A remote gripper picks up hot gas cylinders of 204 to 267 mm diameter. One of its two jaws is built from a pair of these parts, joined 60 mm apart.

Origin at the jaw's pivot, x forward, y outward; the gripper's centre line is at y = −24:

- The pivot pin is 25 mm. Its locking screw is M6, 26.5 mm from the axis.
- A hydraulic cylinder pushes on a 20 mm pin at (87, 161), with an M6 locking screw 24 mm from its axis. The pair takes up to 12.5 kN.
- The jaw closes by up to 29°.
- When open, the two jaws must leave at least 300 mm between their tips.
- A gripped cylinder must not slip out forward, whatever its diameter.

Two parts are needed. They get hot and wet.

To hold any diameter without slipping, the inner edge forms a V of about 100°. The arm's long straight, from the pivot to the bend at (112, 128), is one flank and a forward hook the other. The short edge between them, which meets the hook in a corner at (172, 165), stays clear of the cylinder. The hook's tip is rounded to 4 mm and stays 136 mm out, so the open jaws stand 2 × (136 + 24) = 320 mm apart.

The hook is the weak spot. The largest cylinder touches it at the rounded tip, about 73 mm from the corner, with some 2.9 kN a plate. About the middle of the plate's depth at the corner its lever is 79 mm, which makes 230 N m. The plate is 35 mm deep there and 6 mm thick, which gives about 190 MPa in S355, a little over half its yield point.

Around the pivot the outline has a radius of 23 mm. It then widens to take in the hydraulic pin.

The laser cuts this shape as easily as a plain one. Both locking threads are tapped in the flat, and the pin holes are reamed in line after the two plates are welded together.

CAD program (FreeCAD, mm):

```python
"""Finger plate."""

import math
import FreeCAD as App
import Part
from FreeCAD import Vector

THROUGH = 2000
MAIN_PIN = 25
EYE_PIN = 20
LUG_T = 6
KEEPER_REACH = 18
KEEPER_BITE = 4
KEEPERS = dict(jaw=55, jaw_eye=-118)  # where each keeper's screw lies, seen from its pin
JAW_EYE = (87, 161)
JAW_ARM = [(0, 0, 23), (112, 128, 0)]
JAW_THROAT = (172, 165, 0)  # with the arm, each hook makes a V for cylinders of 200 to 270
JAW_FINGER = [JAW_THROAT, (241, 140, 4), (229, 203, 0)]
JAW_HEEL = [(95, 196, 0), (62, 175, 0)]


def polar(radius, angle, centre=(0, 0)):
    return centre[0] + radius * math.cos(math.radians(angle)), centre[1] + radius * math.sin(math.radians(angle))


def heading(a, b):
    return math.degrees(math.atan2(b[1] - a[1], b[0] - a[0]))


def tangents(circles):
    """The normal of each straight of a band that runs anticlockwise round circles (x, y, radius; negative: from outside)."""
    return [heading(a, b) - 90 + math.degrees(math.asin((a[2] - b[2]) / math.dist(a[:2], b[:2]))) for a, b in zip(circles, circles[1:] + circles[:1])]


def wrap(*circles):
    """The face inside such a band; radius 0 is a corner."""
    circles = list(circles)
    normals = tangents(circles)
    edges = []
    for k, (here, onward) in enumerate(zip(circles, circles[1:] + circles[:1])):
        come, go, radius = normals[k - 1], normals[k], here[2]
        if radius:
            turn = (go - come) % 360 if radius > 0 else -((come - go) % 360)
            points = [Vector(*polar(radius, come + turn * share, here), 0) for share in (0, 0.5, 1)]
            edges.append(Part.Arc(*points).toShape())
        start = Vector(*polar(radius, go, here), 0)
        end = Vector(*polar(onward[2], go, onward), 0)
        edges.append(Part.LineSegment(start, end).toShape())
    return Part.Face(Part.Wire(edges))


def hole(diameter, centre):
    """A cutter right through at this point."""
    return Part.makeCylinder(diameter / 2, THROUGH, Vector(centre[0], centre[1], -THROUGH / 2))


def keeper_screw(diameter):
    return diameter / 2 - KEEPER_BITE + KEEPER_REACH


def pin_hole(diameter, keeper, centre=(0, 0)):
    """A lug's hole, with the thread for its pin's keeper beside it."""
    return [hole(diameter, centre), hole(6, polar(keeper_screw(diameter), KEEPERS[keeper], centre))]


def jaw_plate(*finger):
    part = wrap(*JAW_ARM, *finger, *JAW_HEEL).extrude(Vector(0, 0, LUG_T))
    for cutter in pin_hole(MAIN_PIN, "jaw") + pin_hole(EYE_PIN, "jaw_eye", JAW_EYE):
        part = part.cut(cutter)
    return part


result = jaw_plate(*JAW_FINGER)
Part.show(result)
```
